- Hand-flipped latch that couples a lapping machine's upper plate to a drum in its middle. Two work together, 180° apart.
- Datum: the pivot, a 16 mm pin 168 mm from the machine's axis.
- Bracket: a channel 26.6 mm wide, of which a disc spring takes 1.6. Its floor is 18 below the pivot. An edge 26 mm inward and 25.6 below the pivot stops the engaged dog.
- Drum: radius 123, with slots 25.4 mm wide cut in to radius 104. Their walls are straight up to 5 mm below the pivot, and flare above that. On work 20 mm thick the pivot stands 20 mm higher.
- Disengaged, the dog stands upright and stays there; it swings 105° inward to engage.
- The pair passes 630 N m to the plate.
- A screwed-in M6 knob serves as handle.
- Wet with slurry. 120 a year.

Each dog pushes with 630/(2 x 0.115) = 2.7 kN, 53 mm from its pin. At the pin hole 20 x 25 mm of steel is left, which bends at 145,000/(20 x 25²/6) = 70 MPa. If play lets one dog take everything it sees 140 MPa, still fine for C45. The dog is milled from flat bar and zinc plated.

- 25 mm of thickness leaves 0.4 mm in the slot, and room for the spring in the channel.
- It reaches 60 mm from the pivot. Engaged, it slopes 15° down, its tip 2 mm clear of the slot's floor and 32 mm below the pivot. On 20 mm work 7 mm of it still bears on the straight wall.
- The foot is round on the inner side, so it can swing inward. On the outer side it is a square heel that lies on the channel's floor and stops the dog upright.
- The M6 thread for the knob is in the outer edge, 30 mm above the pivot.

The part in build123d (millimetres):

```python
"""Drive dog. Upright, about its pivot; the square heel stops it there, and a disc spring keeps it where it is put."""

from build123d import *

DOG_W = 36
DOG_T = 25
DOG_L = 60
THREAD = {3: (3.4, 5.5, 2.5, 5.5, 2, 0.5), 4: (4.5, 7, 3, 7, 2.8, 0.7), 5: (5.5, 8.5, 4, 8, 3.5, 0.8), 6: (6.6, 10, 5, 10, 4, 1),
          8: (9, 13, 6, 13, 5.3, 1.25), 10: (11, 16, 8, 16, 6.4, 1.5), 12: (13.5, 18, 10, 18, 7.5, 1.75), 16: (17.5, 24, 14, 24, 10, 2),
          20: (22, 30, 17, 30, 12.5, 2.5), 24: (26, 36, 19, 36, 15, 3)}
CUT = Mode.SUBTRACT
CENTRE = [(0, 0)]


def boss(d, z0, z1, at=CENTRE, plane=Plane.XY, bore=0, mode=Mode.ADD):
    with BuildSketch(plane.offset(z0)) as sketch:
        with Locations(*at):
            Circle(d / 2)
            if bore:
                Circle(bore / 2, mode=CUT)
    extrude(sketch.sketch, z1 - z0, dir=plane.z_dir, mode=mode)


def drill(d, z0, z1, at=CENTRE, plane=Plane.XY):
    boss(d, z0, z1, at, plane, mode=CUT)


def blind(d, z0, z1, at=CENTRE, plane=Plane.XY):
    """Holes from the face z0 to z1 that end in the drill's point."""
    tip = z1 + (0.3 * d if z1 > z0 else -0.3 * d)
    hole = Solid.revolve(outline([(0, z0), (d / 2, z0), (d / 2, z1), (0, tip)], Plane.XZ).face(), 360, Axis.Z)
    with Locations(plane), Locations(*at):
        add(hole, mode=CUT)


def tap(m, z0, z1, at=CENTRE, plane=Plane.XY, pitch=None):
    """Blind tapped holes from the face z0 to z1; the core drill runs on by three pitches."""
    pitch = pitch or THREAD[m][-1]
    blind(round(m - pitch, 1), z0, z1 + (3 * pitch if z1 > z0 else -3 * pitch), at, plane)
    drill(m, z0, z1, at, plane)


def outline(points, plane=Plane.XY):
    """A closed sketch; a third number rounds that corner."""
    with BuildSketch(plane) as sketch:
        Polygon(*[p[:2] for p in points], align=None)
        for p in points:
            if len(p) == 3:
                fillet(sketch.vertices().sort_by_distance((p[0], p[1], 0))[0], p[2])
    return sketch.sketch


def prism(points, z0, z1, plane=Plane.XY, mode=Mode.ADD):
    extrude(outline(points, plane.offset(z0)), z1 - z0, dir=plane.z_dir, mode=mode)


half = DOG_W / 2
with BuildPart() as part:
    boss(DOG_W, -DOG_T / 2, DOG_T / 2, plane=Plane.XZ)
    prism([(0, -half), (half, -half), (half, DOG_L, 3), (-half, DOG_L, 3), (-half, 0), (0, 0)], -DOG_T / 2, DOG_T / 2, Plane.XZ)
    drill(16.1, -DOG_T, DOG_T, plane=Plane.XZ)
    tap(6, half, half - 18, [(0, 30)], Plane.YZ)

result = part.part
```
